A motor's front bearing, a 6205, sits in an aluminium carrier and must stay there when the shaft is pushed inwards with 200 N. Taking the bearing's rear face as datum, the carrier ends 0.15 mm short of it and has four M3 threads on a 60 mm circle, at 45° to the vertical. The outer ring is 52 mm outside and 43.4 mm inside; the inner ring, 33.6 mm across, and a 33 mm shaft collar turn within it. A spinning balance ring begins 5 mm behind the datum, and the whole group later passes through an 80 mm opening. 10,000 are needed a year.

A flat ring does this, blanked and pierced in a progressive die from 1.5 mm S235 and zinc plated. Its 45 mm bore covers the outer ring over 3.5 mm of radius and stays 5.7 mm clear of the turning inner ring. The outside is 67 mm, which leaves 1.8 mm of metal beyond the 3.4 mm screw holes and passes the 80 mm opening easily.

Because the carrier ends 0.15 mm short, the plate meets the bearing before it meets the carrier, and the screws always pinch the ring. The 200 N push is only 50 N a screw. Plate and low screw heads together take just over 3 mm of the 5 mm in front of the balance ring.

The model, in CadQuery:

```python
"""Bearing retainer."""

import cadquery as cq

CLEARANCE = {3: 3.4, 4: 4.5, 5: 5.5}
RETAINER_D, RETAINER_BORE, RETAINER_T, RETAINER_CIRCLE, RETAINER_SCREWS = 67, 45, 1.5, 60, 4


result = (
    cq.Workplane("XY")
    .circle(RETAINER_D / 2)
    .circle(RETAINER_BORE / 2)
    .polarArray(RETAINER_CIRCLE / 2, 45, 360, RETAINER_SCREWS)
    .circle(CLEARANCE[3] / 2)
    .extrude(RETAINER_T)
)
```
